Hold the two battery connectors at the rear edge of a drone's hub. They are round poles that lie side by side and point aft, 18 mm apart, with their axes 17 mm above the hub's lower plate. Each has a neck of 13.6 mm diameter, 12 mm long, between two 15 mm shoulders. The poles arrive with heavy 8.5 mm leads and ring terminals already crimped on, so they can't be threaded through a closed hole.

The user pushes and pulls the battery's plugs by hand, one at a time; allow 100 N along the axis. The lower plate is 2 mm laminate and may be drilled; the upper plate is 30 mm above it. Two aluminium arm brackets fill that height beside the holder; their nearest corners are 17.7 mm to either side of the middle, about 2 mm aft of the necks' front ends. The poles carry up to 200 A for seconds, so the holder must insulate. We build 200 aircraft a year.

Because the leads are made up, the seats must be open on one side. I open them upward and let the poles snap in. That asks for an insulating material with some spring, and at 200 a year printed PA12 needs no tool.

The block is 35 x 11.7 x 21.5 mm. Its depth all but fills the 12 mm necks, so the shoulders take the plugging force in both directions. A full 12 mm would leave no play, and a print that came out 0.1 mm over wouldn't go between the shoulders. The 0.3 mm I leave lets a pole shift by that much between push and pull, which does no harm. Each seat is 13.9 mm across, 0.3 over the neck. Its mouth narrows to 12.8 mm, so the neck has to spread it by 0.8. The outer walls, 1.55 mm thick beside the neck, do the bending. They can't do it between the arm brackets, which leave 0.2 mm on each side where the walls need nearly 0.8. So I have both poles snapped in first, on the bench; the block then goes down between the brackets with them and is screwed on. To change a pole, the block has to come out again. The mouth flares at the top to guide the pole in.

Two 2.2 mm thread-forming screws come up through the plate into 1.7 mm holes, 9 mm deep, under the solid middle. They stand 6 mm apart fore and aft. A 100 N pull at 17 mm height puts about 174 N on the more loaded one. The poles are pulled one at a time, 9 mm off the middle, so the pull also twists the block: 900 N mm over 6 mm is 150 N sideways on each screw, and with its 50 N share of the pull about 160 N.

The part in OpenSCAD (millimetres):

```openscad
// Socket holder. The poles snap in from above, with their leads made up, before it goes between the arm brackets.

$fn = 96;

TAPPING_HOLE = 1.7;  // for 2.2 thread-forming screws in PA12
TAPPING_DEPTH = 9;
LEAD_IN = 0.4;
TERMINAL_X = 9;
BULLET_NECK_D = 13.6;
BULLET_Z = 17;  // the poles' axes above the lower plate
HOLDER = [35, 11.7, BULLET_Z + 4.5];  // its depth leaves the print 0.3 between the shoulders
HOLDER_PLAY = 0.3;
HOLDER_MOUTH = 12.8;
HOLDER_HOLES = [[0, -3], [0, 3]];

seat = BULLET_NECK_D + HOLDER_PLAY;
lip = BULLET_Z + sqrt(pow(seat, 2) - pow(HOLDER_MOUTH, 2)) / 2;
eps = 0.01;

// A closed outline from its right half.
function mirrored(half) =
    concat(half, [for (i = [len(half) - 1 : -1 : 0]) [-half[i][0], half[i][1]]]);

// The outline of one pole's seat, with its snap-in mouth.
module seat_profile() {
    translate([0, BULLET_Z])
        circle(d = seat);
    polygon(mirrored([
        [HOLDER_MOUTH / 2, BULLET_Z],
        [HOLDER_MOUTH / 2, lip],
        [seat / 2 + LEAD_IN, HOLDER[2]],
        [seat / 2 + LEAD_IN, HOLDER[2] + eps]
    ]));
}

module holder() {
    difference() {
        translate([-HOLDER[0] / 2, -HOLDER[1] / 2, 0])
            cube(HOLDER);

        for (x = [-TERMINAL_X, TERMINAL_X])
            translate([x, 0, 0])
                rotate([90, 0, 0])
                    linear_extrude(height = 2 * HOLDER[1], center = true)
                        seat_profile();

        for (p = HOLDER_HOLES)
            translate([p[0], p[1], -eps])
                cylinder(d = TAPPING_HOLE, h = TAPPING_DEPTH + eps);
    }
}

holder();
```
